To read the ankle angle of a prosthetic foot finely, we gear up its motion eight times to a small encoder. Your part sits on the ankle shaft's stub, 6.34 mm across and 12.7 mm long, which stands out from the toe's ear. It drives a bought pinion of module 0.3, with 9 teeth, profile shift +0.45 and a face 3.5 mm wide that starts level with the ear. The pinion's axis is 12.15 mm from the ankle's, nearly straight behind it.

The ankle swings about 50 degrees. Under the shaft a leaf spring, fixed to the toe, bends up to about 11 mm below the axis. The angle must be adjustable at assembly and then stay put; the torque on the gear is negligible. It runs open and dry. Five a year.

Eight times nine gives 72 teeth, and at module 0.3 the pitch radii then add up to the 12.15 mm centre distance. The pinion is shifted by +0.45, so this gear takes -0.45 and that distance stays standard. Tooth play is 0.015 mm, because any more would show as ankle angle.

The blank is turned and reamed from 303 stainless, which needs no plating on such fine teeth, and then hobbed. The face is 3.5 mm wide like the pinion's. A 12.7 mm hub brings the length to 11.5 and holds an M3 set screw outboard of the teeth, so the gear can be turned to its reading and locked. A 1.6 mm cross hole runs on through the hub.

At 21.9 mm across, the full gear would have no clearance to the bent spring. I mill a flat 8.5 mm below the axis. The pinion only ever meets teeth behind the shaft, so none that work are lost. Both hold only while the flat faces the spring, and turning the gear turns the flat too. So the gear goes on flat down, with the pinion meshed at the tooth that reads nearest: each tooth is 40 degrees at the encoder, and the 20 that may be left take only 2.5 degrees of the gear.

The model, in build123d:

```python
"""Encoder gear.

The ankle's axis is z, which points outward from the toe's ear at z = 0; x is forward on the foot and y is up.
EAR_Y and GEAR_SCREW_Y count along that axis from the middle of the foot.
"""

import math
from build123d import *

LEAD_IN = 0.3
STUB_D = 6.35
EAR_Y = 29
MODULE = 0.3
GEAR_TEETH = 72
SHIFT = 0.45
BACKLASH = 0.015
GEAR_W, GEAR_L, GEAR_HUB_D, GEAR_FLAT, GEAR_SCREW_Y, GEAR_HOLE_D = 3.5, 11.5, 12.7, 8.5, 36.5, 1.6


def polar(r, angle, centre=(0, 0)):
    return Vector(centre[0] + r * math.cos(math.radians(angle)), centre[1] + r * math.sin(math.radians(angle)))


def radial(r, z):
    """A place on a hub at radius r, whose z points outward along the hub's x."""
    return Pos(r, 0, z) * Rot(0, 90, 0)


FOOT = (Align.CENTER, Align.CENTER, Align.MIN)


def gear_outline(teeth, shift, phase=0, addendum=1):
    """Involute teeth of 20 degrees; the middle of one lies at phase."""
    pitch_r, pressure = MODULE * teeth / 2, math.radians(20)
    base, tip, root = pitch_r * math.cos(pressure), pitch_r + MODULE * (addendum + shift), pitch_r - MODULE * (1.25 - shift)

    def half_angle(r):
        roll = math.acos(min(base / r, 1))
        return math.degrees((MODULE * (math.pi / 2 + 2 * shift * math.tan(pressure)) - BACKLASH / 2) / 2 / pitch_r + math.tan(pressure) - pressure - math.tan(roll) + roll)

    foot, step = max(base, root), 360 / teeth
    radii = [math.hypot(base, (1 - k) * math.sqrt(foot ** 2 - base ** 2) + k * math.sqrt(tip ** 2 - base ** 2)) for k in (0, 0.35, 0.6, 0.8, 1)]
    with BuildSketch() as outline:
        with BuildLine():
            for a in (phase + k * step for k in range(teeth)):
                for sign in (-1, 1):
                    flank = [polar(r, a + sign * half_angle(r)) for r in radii]
                    Spline(*flank)
                    if foot > root:
                        Line(polar(root, a + sign * half_angle(root)), flank[0])
                CenterArc((0, 0), tip, a - half_angle(tip), 2 * half_angle(tip))
                CenterArc((0, 0), root, a + half_angle(root), step - 2 * half_angle(root))
        make_face()
    return outline.sketch


with BuildPart() as gear:
    extrude(gear_outline(GEAR_TEETH, -SHIFT), GEAR_W)
    Cylinder(GEAR_HUB_D / 2, GEAR_L, align=FOOT)
    Hole(STUB_D / 2)
    chamfer(gear.edges().group_by(Axis.Z)[-1], LEAD_IN)
    with Locations((0, -GEAR_FLAT, 0)):
        Box(30, 10, 2 * GEAR_L, align=(Align.CENTER, Align.MAX, Align.CENTER), mode=Mode.SUBTRACT)  # clears the bent spring
    with Locations(radial(GEAR_HUB_D / 2, GEAR_SCREW_Y - EAR_Y)):
        Hole(1.5, GEAR_HUB_D / 2)  # M3
        Hole(GEAR_HOLE_D / 2)

result = gear.part
```
